At each ankle of a powered leg frame, a gear motor's 12 mm shaft ends inside the pinion it drives, short of the bush that must steady it, and this piece makes up the difference. Measured from the joint axis, the motor shaft ends at 48 mm with an M4 centre thread 10 mm deep, the pinion's 12 mm bore starts at 32 mm and passes over the shaft, and a plain bush of 12 mm bore lies between 23 and 30 mm, in a blind hole whose floor is at 21.5 mm, so a screw head must fit there too. The tooth load puts about 1.0 kN on the bush at up to 104 rev/min, in dry indoor use, and ten pieces are needed a year.

A plain sleeve is enough: 11.97 mm outside, 4.5 mm bore and 24 mm long. The outside slides into both pinion and bush with 0.03 mm to spare, and the pinion's bore lines it up with the motor shaft. One M4 × 30 button screw passes through and takes 6 mm of the shaft's thread.

The sleeve ends 24 mm from the joint axis. That leaves 2.5 mm above the hole's floor for the 2.2 mm screw head, and about 5.5 mm of full diameter in the bush. The pressure there is 1,000 / (12 × 5.5) = 15 MPa, modest for a slow plain bearing.

I turn it from stainless steel 303, which cuts cleanly to a smooth running surface and doesn't rust in the bush. Chamfers of 0.5 mm at both ends lead it into the bores and make it reversible.

The model, in CadQuery:

```python
"""Long pinion journal. z = 0 is its end in the bush, 24 mm from the joint axis, and z rises toward the motor."""

import cadquery as cq

CLEAR = {3: 3.4, 4: 4.5, 5: 5.5, 6: 6.6}
LEAD_IN = 0.5
ANKLE_RISE = 12  # the ankle's motor stands this much further from its joint than those of the hip and knee do from theirs
JOURNAL_L = 12
SLIDE_FIT = 0.03
OUTPUT = (12, 26, 15)  # shaft, its length, its collar

PINION_JOURNAL = (OUTPUT[0] - SLIDE_FIT, CLEAR[4], JOURNAL_L)  # outside, bore and length of the shorter journal at the hip and knee
LONG_JOURNAL = (*PINION_JOURNAL[:2], JOURNAL_L + ANKLE_RISE)

outside, bore, length = LONG_JOURNAL

result = (
    cq.Workplane("XY")
    .circle(outside / 2)
    .circle(bore / 2)
    .extrude(length)
    .faces("<Z or >Z")
    .edges()
    .chamfer(LEAD_IN)
)
```
